This circuit board joins a micro:bit card to the sensors and motors of a robot car. It sits on M2.5 posts 10 mm above the top deck, at (±39, 3.5 and 53) in mm from the axle's midpoint, y rearward. It takes a 40-way surface-mounted card socket with 1.6 mm pegs 53 apart, the card lying rearward; five four-pin and nine three-pin headers, a 20-pin row and a 2 x 3 block, all 0.64 mm square pins at 2.54; three two-way screw terminals with 1 mm pins 5 apart; a buzzer and a slide switch. It also keeps a place for a Zener diode, two 0.8 mm holes 7.62 apart, which stays empty in this car. Forty wires rise from the deck at (0, 18.5) and must turn forward round its front edge to the headers, whose plugs are 2.5 thick. Power wires rise at each side. A thumb screw at (0, 75), 12 across, must stay reachable. Supply: 6 V, 3.2 A at worst; 2,000 a year.

Two needs set the outline: wires that turn round the front edge, and a thumb screw behind. The board proper is 84 x 41.5 mm, from y 7.5 to 49. Its rear edge stays 20 mm ahead of the thumb screw's head, and only the card reaches over it. Four ears, 6 mm wide, run out to the posts, so the front edge between them is set back and the wires have a short way round.

The fourteen lead headers stand in one row near that edge, 3.6 mm apart, which leaves about 1 mm between plugs. Terminals go to the sides, where the power wires come up.

It is two-layer FR4, 1.6 mm thick, with parts soldered at the works. Header holes are 1 mm for pins that measure 0.9 across their corners, and terminal holes 1.3. The card socket needs only two peg holes, which take the push of the card off its solder.

CAD program (build123d, mm):

```python
"""Mainboard."""

from build123d import *

SIDES = (1, -1)  # left, right
M25_HOLE = 2.7
PCB = 1.6
PITCH = 2.54
PIN_DRILL = 1
BOARD_W, BOARD_FRONT, BOARD_BACK, BOARD_EAR_D = 84, 7.5, 49, 6
BOARD_POST_X, BOARD_POST_Y = 39, (3.5, 53)
PORT_X, PORT_STEP, PORT_Y = -30.8, 3.6, 14.5  # first pin of the first port
PORTS = {"rear right light": 4, "front right light": 4, "front left light": 4, "rear left light": 4, "sonar": 4, "spare servo": 3, "servo": 3,
         "right speed": 3, "right line": 3, "middle line": 3, "right obstacle": 3, "left speed": 3, "left line": 3, "left obstacle": 3}
BREAKOUT_AT, BREAKOUT_PINS = (-1.5, 27.5), 20
JUMPER_AT, SWITCH_AT = (38.3, 11.8), (38.6, 20.4)
SWITCH_PITCH = 2
BUZZER_AT = (-35, 30)
BUZZER_PITCH = 7.6
ZENER_AT, ZENER_PITCH, ZENER_DRILL = (31.5, 17.8), 7.62, 0.8
TERMINAL_X, TERMINAL_Y = 36, {"left motor": (1, 30.5), "battery": (1, 42), "right motor": (-1, 42)}
TERMINAL_PITCH = 5
TERMINAL_DRILL = 1.3
SOCKET_Y = 37.5
SOCKET_L = 10
SOCKET_PEG_X = 26.5
SOCKET_PEG_D = 1.6
CUT = Mode.SUBTRACT


def holes(d, at):
    """Round holes in the open sketch."""
    with Locations(*at):
        Circle(d / 2, mode=CUT)


def pair(x, y):
    return [(side * x, y) for side in SIDES]


def row(count, pitch=PITCH):
    return [(k - (count - 1) / 2) * pitch for k in range(count)]


def port_pins(name):
    """The pins of one of the mainboard's ports, from the front."""
    return [(PORT_X + PORT_STEP * list(PORTS).index(name), PORT_Y + k * PITCH) for k in range(PORTS[name])]


def terminal_pins(name):
    side, y = TERMINAL_Y[name]
    return [(side * TERMINAL_X, y + step) for step in row(2, TERMINAL_PITCH)]


BOARD_POSTS = [place for y in BOARD_POST_Y for place in pair(BOARD_POST_X, y)]
BREAKOUT_HOLES = [(BREAKOUT_AT[0] + x, BREAKOUT_AT[1]) for x in row(BREAKOUT_PINS)]
JUMPER_HOLES = [(JUMPER_AT[0] + x, JUMPER_AT[1] + y) for x in row(2) for y in row(3)]
SWITCH_HOLES = [(SWITCH_AT[0], SWITCH_AT[1] + y) for y in row(3, SWITCH_PITCH)]
BUZZER_HOLES = [(BUZZER_AT[0], BUZZER_AT[1] + y) for y in row(2, BUZZER_PITCH)]
ZENER_HOLES = [(ZENER_AT[0], ZENER_AT[1] + y) for y in row(2, ZENER_PITCH)]
SOCKET_PEGS = pair(SOCKET_PEG_X, SOCKET_Y + SOCKET_L / 2)

with BuildPart() as board:
    with BuildSketch() as outline:
        with Locations((0, (BOARD_FRONT + BOARD_BACK) / 2)):
            Rectangle(BOARD_W, BOARD_BACK - BOARD_FRONT)
        with Locations(*pair(BOARD_POST_X, sum(BOARD_POST_Y) / 2)):
            SlotCenterToCenter(BOARD_POST_Y[1] - BOARD_POST_Y[0], BOARD_EAR_D, rotation=90)
        fillet([v for v in outline.vertices() if abs(v.X) < BOARD_POST_X and BOARD_FRONT - 0.1 < v.Y < BOARD_BACK + 0.1], 2)
        holes(M25_HOLE, BOARD_POSTS)
        holes(PIN_DRILL, [pin for name in PORTS for pin in port_pins(name)] + BREAKOUT_HOLES + JUMPER_HOLES + SWITCH_HOLES + BUZZER_HOLES)
        holes(TERMINAL_DRILL, [pin for name in TERMINAL_Y for pin in terminal_pins(name)])
        holes(ZENER_DRILL, ZENER_HOLES)
        holes(SOCKET_PEG_D + 0.1, SOCKET_PEGS)
    extrude(amount=PCB)

result = board.part
```
